Needed: 10,000 legs a year for a toy that walks by cranks, the same piece left and right. Taking the leg's upright line and its crank pin's axis as datum, the crank is a 5 mm thick disc with a 3.4 mm hole, 7 to 12 mm inboard of that line, and a fixed wall stands 20 mm inboard; the pin circles at 8 mm radius about an axle 23.5 mm above a 4.5 mm guide hole in a 1.5 mm plate, through which the leg slides and rocks by 20 degrees. A push-on foot with a 3.3 mm ribbed bore, 4 mm deep, holds the lower end, its sole 64 mm below the pin and 1 mm under the leg's end. If a pupil holds the foot, the crank pushes with 11 N.

A single bent rod can be pin, leg and slider at once. I use drawn 5052 aluminium in temper H32, 3.2 mm thick: it runs in the crank's hole with 0.2 mm of play, is light to swing and needs no plating. It is fed, bent once, cut and tumbled.

The worst bending comes at the guide hole with the crank at the top, 31.5 mm above it: 11 × 31.5 = 347 N·mm, or 108 MPa. The alloy yields at 160 or more.

The short arm is 16 mm to the corner. It passes the crank by 4 mm, so the leg can't drop out while the plate guides it, and stays 4 mm off the wall. The bend's radius of 5 mm ends 2 mm short of the crank. The long arm is 63 mm, which leaves 1 mm for the sole. Ends are chamfered by 0.3 mm to enter crank and foot.

The part in FreeCAD (millimetres):

```python
"""Leg."""

import FreeCAD as App
import Part
from FreeCAD import Vector

LEAD_IN = 0.3  # on both ends of the rod
LEG_D, LEG_BEND_R = 3.2, 5  # both legs are bent square
LEG_L, LEG_ARM = 63, 16  # to the corner of the centre lines

# the short arm points to -x, the long one down
short_arm = Part.makeCylinder(LEG_D / 2, LEG_ARM - LEG_BEND_R, Vector(-LEG_ARM, 0, 0), Vector(1, 0, 0))
long_arm = Part.makeCylinder(LEG_D / 2, LEG_L - LEG_BEND_R, Vector(0, 0, -LEG_L))

section = Part.Face(Part.Wire(Part.makeCircle(LEG_D / 2, Vector(-LEG_BEND_R, 0, 0), Vector(1, 0, 0))))
bend = section.revolve(Vector(-LEG_BEND_R, 0, -LEG_BEND_R), Vector(0, 1, 0), 90)

leg = short_arm.multiFuse([bend, long_arm]).removeSplitter().Solids[0]
ends = [face for face in leg.Faces if isinstance(face.Surface, Part.Plane)]
leg = leg.makeChamfer(LEAD_IN, [edge for end in ends for edge in end.Edges])

result = leg
Part.show(result)
```
